Design the shaft that carries and turns one 160 mm drive wheel of an indoor vehicle. All stations run inboard from the face that the wheel sits against.

- Wheel: bore 46 H7 in a 10 mm web, six M6 screws on a 65 mm circle.
- Housing starts at 18 mm.
- Lip seal for a 45 mm shaft, 18.5 to 26.5 mm.
- Bearing 35 x 72 x 17, 29 to 46 mm; then a loose spacer to 56 mm.
- Gear, bore 30, key 8 x 7 x 20, 56 to 79 mm.
- Bearing 25 x 52 x 15, 79 to 94 mm, then a 25 mm circlip that holds the whole row.
- Wheel load 2.5 kN, 5 kN in a shock, acting 2.5 mm outboard of the face; 1.25 kN outward at 80 mm radius; peak torque 47 N m at 250 rpm.
- 400 a year.

Everything slides on from the inner end, so the diameters step up toward the wheel: 25, 30, 35 and 45 mm, then a flange 80 mm across. The flange is 12 mm thick, which gives the M6 screws two diameters of thread and stays 6 mm clear of the housing. A 46 mm pilot, 15 mm long, carries the wheel's weight so the screws don't.

The worst section is the keyway's end, 29 mm from the small bearing's middle. Shock and side force together load that bearing with 6.1 kN, so the shaft bends with 178 N m, about 78 MPa. 42CrMo4 has ample margin and can be induction-hardened under the seal lip.

The 30 mm seat stops 0.5 mm inside the gear's hub. The small bearing therefore presses on the gear and not on the shaft's shoulder, and the row closes up against the 45 mm step. The shaft is turned, the keyway milled, and the seats ground.

The part in CadQuery (millimetres):

```python
"""Wheel shaft. Origin: the axis at the inner end; z runs toward the wheel, whose face lies at z = 97.

Names that end in _AT are stations that also run toward the wheel, with that face at 38.
"""

import cadquery as cq

LEAD_IN = 0.5  # chamfer at seats, spigots and shaft ends
CHAMFER = 1
SLIP = 0.02  # taken off a shaft or spigot that slides in by hand
PRESS = 0.01  # k5 on a journal under a bearing's inner ring
FLOAT = 0.5  # the gear's seat stops so far inside the gear's hub
WHEEL_BEARING = (35, 72, 17)  # 6207: bore, outside, width
TAIL_BEARING = (25, 52, 15)  # 6205
WHEEL_SEAL = (45, 62, 8)  # DIN 3760 AS, with a dust lip
IDLER_WASHER = (10, 24, 1)  # AS1024
WHEEL_KEY = dict(width=8, height=7, length=20, in_shaft=4, in_hub=3.3)  # DIN 6885 A
TAIL_CLIP = dict(groove=23.9, slot=1.3, thick=1.2, lug=4.4, band=3, hole=2, gap=4.2)  # DIN 471 25
WEB_AT = 38
PILOT_D, PILOT_END_AT = 46, 53
WHEEL_SCREWS = 6
WHEEL_PCD = 65
CASE_T = 33
NOSE_H = 20
NOSE_WEB_T = 2.5
PLATE_AT = -CASE_T
WHEEL_SEAL_AT = NOSE_H - LEAD_IN - WHEEL_SEAL[2]
HUB_FLANGE_D, HUB_FLANGE_T = 80, 12
GEAR_W = 14
GEAR_BORE = 30
GEAR_HUB_L = 9
SHAFT_TAIL = 3  # beyond a circlip's seat
WHEEL_BEARING_AT = WHEEL_SEAL_AT - NOSE_WEB_T - WHEEL_BEARING[2]
GEAR_AT = PLATE_AT + IDLER_WASHER[2]
TAIL_BEARING_AT = GEAR_AT - GEAR_HUB_L - TAIL_BEARING[2]
WHEEL_KEY_AT = GEAR_AT + (GEAR_W - GEAR_HUB_L) / 2


def contour(origin, *corners):
    """A closed half section as (diameter, z), from corners (diameter, station) or (diameter, station, chamfer)."""
    points = [cq.Vector(c[0] / 2, c[1] - origin) for c in corners]
    result = []
    for k, (corner, point) in enumerate(zip(corners, points)):
        neighbours = (points[k - 1], points[(k + 1) % len(points)])
        result += [point + (n - point).normalized() * corner[2] for n in neighbours] if len(corner) > 2 else [point]
    return [(2 * p.x, p.y) for p in result]


def turned(points):
    return cq.Workplane("XZ").polyline([(d / 2, z) for d, z in points]).close().revolve(360, (0, 0), (0, 1))


def groove(clip, open_d, z):
    """The room of a square groove, which starts at z."""
    return turned([(clip["groove"], z), (open_d, z), (open_d, z + clip["slot"]), (clip["groove"], z + clip["slot"])])


WHEEL_SHAFT_AT = TAIL_BEARING_AT - SHAFT_TAIL
HUB_FLANGE_AT = WEB_AT - HUB_FLANGE_T
WHEEL_SHOULDER_AT = WHEEL_BEARING_AT + WHEEL_BEARING[2]
WHEEL_SHAFT_SECTION = contour(
    WHEEL_SHAFT_AT,
    (0, WHEEL_SHAFT_AT), (TAIL_BEARING[0] + PRESS, WHEEL_SHAFT_AT, LEAD_IN), (TAIL_BEARING[0] + PRESS, GEAR_AT - GEAR_HUB_L + FLOAT),
    (GEAR_BORE - SLIP, GEAR_AT - GEAR_HUB_L + FLOAT, LEAD_IN), (GEAR_BORE - SLIP, GEAR_AT + GEAR_W + CHAMFER),
    (WHEEL_BEARING[0] + PRESS, GEAR_AT + GEAR_W + CHAMFER, CHAMFER), (WHEEL_BEARING[0] + PRESS, WHEEL_SHOULDER_AT),
    (WHEEL_SEAL[0], WHEEL_SHOULDER_AT, CHAMFER), (WHEEL_SEAL[0], HUB_FLANGE_AT, 2 * CHAMFER),
    (HUB_FLANGE_D, HUB_FLANGE_AT, CHAMFER), (HUB_FLANGE_D, WEB_AT, LEAD_IN),
    (PILOT_D - SLIP, WEB_AT), (PILOT_D - SLIP, PILOT_END_AT, CHAMFER), (0, PILOT_END_AT),
)
TAIL_GROOVE_Z = SHAFT_TAIL - TAIL_CLIP["slot"]

keyway = (
    cq.Workplane("YZ", origin=(GEAR_BORE / 2 - WHEEL_KEY["in_shaft"], 0, WHEEL_KEY_AT - WHEEL_SHAFT_AT))
    .slot2D(WHEEL_KEY["length"], WHEEL_KEY["width"], 90)
    .extrude(WHEEL_KEY["height"])
)

shaft = (
    turned(WHEEL_SHAFT_SECTION)
    .cut(groove(TAIL_CLIP, GEAR_BORE, TAIL_GROOVE_Z))
    .cut(keyway)
    .copyWorkplane(cq.Workplane("XY", origin=(0, 0, WEB_AT - WHEEL_SHAFT_AT)))
    .polarArray(WHEEL_PCD / 2, 0, 360, WHEEL_SCREWS)
    .hole(6)  # M6
)

result = shaft
```
